Three 600 kcmil cables have to bend toward their lugs inside a steel switch box that is too narrow for them. This cover adds room outside the box's right wall.
- It covers an opening 102 mm wide and 224 mm high. All places count from the opening's centre.
- ST4.8 hex tapping screws, 8 mm across flats, go into the wall from outside, 56 mm to each side and 139 mm above and below.
- The cables need at least 50 mm of clear depth beyond the wall.
- Keep within 120 mm of the wall, 120 mm forward, where a lever swings, 71 mm rearward and 152 mm downward.
- Separate plates, cut to suit, may close any sides left open.
- Indoors, IP20, 1,000 a year.

A hat section does this with four bends in one strip of 2 mm DC01, laser cut and powder coated. Its front and rear stay open for flat end plates, so the strip needs no folded corners.

The hat is 260 mm high, 138 mm wide and stands 55 mm out, which leaves 53 mm clear inside against the 50 asked. It overlaps the opening by 18 mm on every side.

The flanges turn outward, 16 mm beyond the hat, so the screws go in from outside with the box already shut. A screw head is 9.2 mm across its corners. At 139 mm from the centre it sits 2.4 mm clear of the bend, so it lies flat. The holes are 5.5 mm, which gives a 4.8 mm screw 0.35 mm a side to find its hole in the wall. The inside bend radius is 2 mm, one sheet thickness.

CAD program (FreeCAD, mm):

```python
"""Side box."""

import FreeCAD as App
import Part
from FreeCAD import Vector


def both(xs, ys):
    """A pattern that is mirrored about x = 0."""
    return [(s * x, y) for s in (1, -1) for x in xs for y in ys]


T = 2
BOX_W = 138
BOX_H = 260
BOX_D = 55
BOX_SCREWS = both([56], [-BOX_H / 2 - 9, BOX_H / 2 + 9])


def outline(x, corners):
    """Closed wire in the plane at x, from right-angled corners (y, z, radius), the first one sharp."""
    points = [Vector(x, y, z) for y, z, r in corners]
    edges = []
    start = points[0]
    for i in range(1, len(points)):
        p, r = points[i], corners[i][2]
        if r == 0:
            edges.append(Part.LineSegment(start, p).toShape())
            start = p
            continue
        a = (points[i - 1] - p).normalize() * r
        b = (points[(i + 1) % len(points)] - p).normalize() * r
        middle = p + a + b - (a + b).normalize() * r
        edges.append(Part.LineSegment(start, p + a).toShape())
        edges.append(Part.Arc(p + a, middle, p + b).toShape())
        start = p + b
    edges.append(Part.LineSegment(start, points[0]).toShape())
    return Part.Wire(edges)


v, m = (BOX_H - T) / 2, T / 2
inner, outer = T, 2 * T  # bend radii
section = outline(-BOX_W / 2, [
    (v + 17, 0, 0),
    (v + 17, T, 0),
    (v + m, T, inner),
    (v + m, BOX_D, outer),
    (-v - m, BOX_D, outer),
    (-v - m, T, inner),
    (-v - 17, T, 0),
    (-v - 17, 0, 0),
    (-v + m, 0, outer),
    (-v + m, BOX_D - T, inner),
    (v - m, BOX_D - T, inner),
    (v - m, 0, outer),
])
sheet = Part.Face(section).extrude(Vector(BOX_W, 0, 0))
holes = [Part.makeCylinder(5.5 / 2, 3 * T, Vector(x, y, -T)) for x, y in BOX_SCREWS]

result = sheet.cut(holes)
Part.show(result)
```
